A vacuum gripper hangs from a deck plate by two aluminium channels, 127 mm high, that run side by side under it. Their webs' facing sides are 190 mm apart, and a pad is bolted under them, 127 mm below the deck. Fast turns pull the load sideways across the channels with 3.2 kN, acting 0.41 m below the deck. Design the piece that ties the channels to each other and to the deck, so that they stay upright. Each gripper has two, 95 mm either side of its middle. A 12 mm air hose with its fitting and a thin cable with an M12 plug must pass through lengthwise, near mid-height. The gripper's weight counts against payload, and the pad must come off without disturbing this piece. 2,000 a year.

A solid plate between the webs acts as a stiff corner at both channels, where loose struts would only space them. 6061-T6 flat bar of 114.3 × 15.875 mm is sawn, and milling the ends brings it to 190 mm and makes them square.

Its top is level with the channels' tops, so it bears on the deck directly. Below, 12.7 mm stays free above the pad, which can then come off alone.

The side pull makes 3.2 kN × 0.41 m = 1.3 kN m, or 0.65 for each plate. Two M8 threads in the top edge, 108 mm apart, take up to 6 kN each from this, and are 22 mm deep for the soft metal. Three M8 threads in each end, 36 mm apart, hold the webs flat against it. The thickness leaves almost 4 mm beside each thread.

The lines pass through a 70 mm hole at the channels' mid-height. It also takes out some weight, and stays clear of all the threads. The plate is tumbled and anodised.

The part in CadQuery (millimetres):

```python
"""Cross plate."""

import cadquery as cq


def facing(origin, way):
    """The plane at origin that looks along way."""
    return cq.Plane(origin, (1, 0, 0) if abs(way[0]) < 1e-9 else (-way[1], way[0], 0), way)


PITCH = {4: 0.7, 5: 0.8, 6: 1, 8: 1.25, 10: 1.5, 12: 1.75, 16: 2, 20: 2.5}
BEAM = (127, 44.45, 6.35)
CROSS = (190, 114.3, 15.875)
CROSS_WAY = 70
CROSS_END_SCREWS, CROSS_TOP_SCREWS = (-36, 0, 36), (-54, 54)


def spun(points):
    """A solid of revolution about z from (radius, z) corners."""
    return cq.Workplane("XZ").polyline(points).close().revolve(360, (0, 0), (0, 1)).val()


def tapped(plane, places, d, thread):
    """Blind tapped holes, drilled three pitches deeper."""
    r = d / 2
    core = round(d - PITCH[d] + 0.01, 1) / 2
    depth = thread + 3 * PITCH[d]
    hole = spun([(0, 0), (r, 0), (r, -thread), (core, -thread), (core, -depth), (0, -depth - 0.6 * core)])
    return cq.Workplane(plane).pushPoints(places).eachpoint(lambda seat: hole.moved(seat), True)


CROSS_TOP = BEAM[0] / 2  # a cross plate has its origin at the channels' half height

plate = (
    cq.Workplane("XY")
    .moveTo(0, CROSS_TOP - CROSS[1] / 2)
    .rect(*CROSS[:2])
    .moveTo(0, 0)
    .circle(CROSS_WAY / 2)
    .extrude(CROSS[2] / 2, both=True)
)
for way in (1, -1):
    end = facing((way * CROSS[0] / 2, 0, 0), (way, 0, 0))
    plate = plate.cut(tapped(end, [(x, 0) for x in CROSS_END_SCREWS], 8, 20))
top = facing((0, CROSS_TOP, 0), (0, 1, 0))
plate = plate.cut(tapped(top, [(x, 0) for x in CROSS_TOP_SCREWS], 8, 22))

result = plate
```
